When a small cylinder's rod runs out, something soft must end the stroke. The part sits round the 16 mm piston rod, on the flat face of an aluminium washer 19.6 mm across; take that face as datum. At the end of the stroke the front cover's end face is 2 mm above it. That face is a ring with a 17 mm inner edge, and reaches out beyond the washer.

Between strokes the part travels inside a 20 mm bore and must not rub. At the stop itself the wall opens to 23 mm. Push is 314 N at the highest pressure, 1 MPa, at 100 mm/s. To start the return, air comes in from the 23 mm wall and must get between part and cover. It must stay on the rod by itself in greased air. Quantity: 3,000 a year.

A flat ring does the job: 2 mm thick, 19.4 mm outside, so it clears the 20 mm bore even when stretched on the rod. When it is squeezed and bulges, it already lies in the 23 mm part.

Its bore is 15.6 mm. Stretched over the 16 mm rod it holds itself, without groove or glue. That calls for an elastic material that also stands repeated blows, so it is injection moulded in TPU.

The cover meets it from 17 to 19.4 mm. A plain ring could seal there and keep the returning air off most of the piston's pull area. Four notches, 1.5 mm wide and 0.5 mm deep, run right across the top and let the air in. About 61 mm² of contact remains, so 314 N gives 5 MPa.

The model, in CadQuery:

```python
"""Bumper. Stretched on the rod; four notches keep it from sealing on the front cover."""

import cadquery as cq

ROD_D = 16
BUMPER_D, BUMPER_T = 19.4, 2

stretch, notch_w, notch_depth = 0.4, 1.5, 0.5
bumper = (
    cq.Workplane("XY")
    .circle(BUMPER_D / 2)
    .circle((ROD_D - stretch) / 2)
    .extrude(BUMPER_T)
)
notches = (
    cq.Workplane("XY", origin=(0, 0, BUMPER_T))
    .polarArray(BUMPER_D / 2, 45, 360, 4)
    .rect(BUMPER_D / 2, notch_w)
    .extrude(-notch_depth)
)

result = bumper.cut(notches)
```
